Palm pad for a hand tool. A squeeze of up to 400 N goes through it at every stroke, often from wet or oily hands.

It covers the back of a moulded TPU sleeve of 90 Shore A, up to 19.6 mm wide and strongly rounded. Measured along the handle from the jaw pivot, it may run from x = 20 to x = 119.5. Sleeve and pad together are about 3.4 mm thick at the thinnest place on the back and 2.8 mm on the sides, and the sleeve must keep at least 1.5 mm of that to stay sound on the steel handle. The outside of the two should be flush, with no edge to catch the skin. The pad must not peel. 50,000 a year.

Of the 3.4 mm available on the back, the pad takes 1.2, and 2.2 remain for the sleeve. The sides set this thickness: of the 2.8 mm there, a 1.7 mm pad would leave the sleeve only 1.1 mm, which is 0.4 mm too little, while this one leaves it 1.6. The sleeve's designer is asked to make the recess for the pad 1.2 mm deep as well, since the second shot fills whatever recess it finds: one of 1.7 mm would still leave the sleeve only 1.1. A thin pad glued on would offer an edge to peel from. This one is moulded as a second shot straight on to the sleeve, in TPE of 55 Shore A, soft enough to give under the palm while the firm sleeve carries the load. The TPE must be a grade made to bond to TPU, since common ones peel off it.

It ends all round at a full step of 1.2 mm, so the soft material does not thin out to a feather edge, and its surface continues the sleeve's.

For wet hands it has 27 grooves across the handle, at a pitch of 3.1 mm. They are 1.9 mm wide and 0.5 mm deep. The 1.2 mm ribs between them lie across the direction in which a hand slips, and 0.7 mm of pad is left under each groove to hold the ribs together. The first groove is shorter than those next to it, and towards the rear they shorten again, so that the last is the shortest.

CAD program (FreeCAD, mm):

```python
"""Grip pad. A second shot, soft (55 Shore A) on the firm sleeve (90 Shore A), which gives the palm its ribs."""

from math import radians, sin, tan
import FreeCAD as App
import Part
from FreeCAD import Vector

GRIP_DRAFT = 2
FIXED_GRIP = [(12, -8.5, 25.2, 9.7, 2, 9.7), (30, -7.3, 25.3, 9.8, 2, 9.8), (50, -5.6, 24, 9.8, 2, 9.8), (70, -3.6, 23.3, 9.7, 3, 9.7), (88, -1.5, 23.4, 9.6, 4.5, 9.6),
              (105, -0.3, 24.1, 9.6, 5.5, 9.6), (120, 0.5, 24.7, 9.6, 6, 9.6)]
PAD_SIDE = [(20, 28, 0), (31.5, 11.5, 1), (75, 14.5, 200), (118, 16.5, 4), (119.5, 28, 0)]
PAD_THICK = 1.2  # on the sides too, this leaves the sleeve the 1.5 that it needs
GROOVES, GROOVE_PITCH, GROOVE_WIDTH, GROOVE_DEPTH = 27, 3.1, 1.9, 0.5
GROOVE_LENGTH = 15
FIRST_GROOVE, GROOVE_Y, GROOVE_RISE = (29, 18.5), 13.8, 0.2  # the short first groove; the ends of the others follow the pad's edge
MID = max(row[3] for row in FIXED_GRIP)  # half the sleeve's greatest width; its middle plane is z = 0


def outline(corners):
    """Closed outline through corners (point, radius); the first corner is sharp."""
    edges = []
    last = corners[0][0]
    for (before, _), (corner, radius), (after, _) in zip(corners, corners[1:], corners[2:] + corners[:1]):
        if radius == 0:
            edges.append(Part.LineSegment(last, corner).toShape())
            last = corner
            continue
        back = (before - corner).normalize()
        ahead = (after - corner).normalize()
        half_angle = back.getAngle(ahead) / 2
        reach = radius / tan(half_angle)
        start, end = corner + back * reach, corner + ahead * reach
        middle = corner + (back + ahead).normalize() * (radius / sin(half_angle) - radius)
        edges.append(Part.LineSegment(last, start).toShape())
        edges.append(Part.Arc(start, middle, end).toShape())
        last = end
    edges.append(Part.LineSegment(last, corners[0][0]).toShape())
    return Part.Wire(edges)


def grip_section(x, y0, y1, half, r0, r1, inset=0):
    """Rounded section across x, with draft from the seam in the middle plane."""
    y0, y1, half, r0, r1 = y0 + inset, y1 - inset, half - inset, max(r0 - inset, 0.5), max(r1 - inset, 0.5)
    lean = half * tan(radians(GRIP_DRAFT))
    corners = [(y0, 0, 0), (y0 + lean, -half, r0), (y1 - lean, -half, r1), (y1, 0, 0), (y1 - lean, half, r1), (y0 + lean, half, r0)]
    return outline([(Vector(x, y, z), radius) for y, z, radius in corners])


def fixed_grip_shell(inset=0):
    return Part.makeLoft([grip_section(*row, inset) for row in FIXED_GRIP], True, False, False, 8)


def pad_grooves():
    """Grooves across the back, which reach furthest down the sides under the thumb."""
    ends = [FIRST_GROOVE] + [(FIRST_GROOVE[0] + k * GROOVE_PITCH, GROOVE_Y + k * GROOVE_RISE) for k in range(1, GROOVES)]
    r, z = GROOVE_WIDTH / 2, -(MID + 1)
    slots = []
    for x, y in ends:
        left, right = Vector(x - r, y + r, z), Vector(x + r, y + r, z)
        top = y + GROOVE_LENGTH
        round_end = Part.Arc(left, Vector(x, y, z), right).toShape()
        sides = Part.makePolygon([right, Vector(x + r, top, z), Vector(x - r, top, z), left])
        slots.append(Part.Face(Part.Wire([round_end] + sides.Edges)).extrude(Vector(0, 0, 2 * (MID + 1))))
    return Part.makeCompound(slots).cut(fixed_grip_shell(GROOVE_DEPTH))


side = Part.Face(outline([(Vector(x, y, -2 * MID), radius) for x, y, radius in PAD_SIDE]))
pad = (
    fixed_grip_shell()
    .common(side.extrude(Vector(0, 0, 4 * MID)))
    .cut(fixed_grip_shell(PAD_THICK))
    .cut(pad_grooves())
)

result = pad
Part.show(result)
```
